A cabinet's 6 mm steel floor rests on four posts, but its weight comes down at the corners, further out. This part stiffens the floor from below, along one pair of posts. Datum: cabinet centre line, at the floor's underside.

- Posts Ø25 at x = ±130; their axes lie 24 mm to one side of the rib's middle plane.
- Corner columns at x = ±270, each bringing up to 1.1 kN.
- A sheet pedestal surrounds the space below; beside the rib its inner faces are at x = ±242.
- Nothing may hang lower than 80 mm.
- Indoors, painted together with the cabinet.
- 80 a year.

The floor bends between post and corner, so depth is worth more than thickness. A rib 5 mm thick and 45 mm deep has 38,000 mm⁴ of its own. A 100 mm wide strip of the 6 mm floor has 1,800.

It is laser-cut from S235 plate and welded to the floor on edge. The full depth runs out to x = ±155, 25 mm past each post's axis, where bending is greatest. From there the lower edge rises to 15 mm at the tips, as the bending falls off towards the columns.

At 472 mm long, it stops 6 mm short of the pedestal on each side. Its face passes 9 mm from the posts, so both can be fitted freely.

The model, in FreeCAD:

```python
"""Floor rib."""

import FreeCAD as App
import Part
from FreeCAD import Vector


def grid(xs, ys):
    return [(x, y) for x in xs for y in ys]


def both(size):
    return -size, size


POST_D, POST_SPOTS = 25, grid(both(130), both(180))
RIB_T = 5
RIB_HALF = 236
RIB_H = 45
RIB_TIP = 15

half = [(POST_SPOTS[-1][0] + POST_D, -RIB_H), (RIB_HALF, -RIB_TIP), (RIB_HALF, 0)]
outline = half + [(-x, z) for x, z in half[::-1]]
points = [Vector(x, -RIB_T / 2, z) for x, z in outline]
rib = Part.Face(Part.makePolygon(points + points[:1])).extrude(Vector(0, RIB_T, 0))

result = rib
Part.show(result)
```
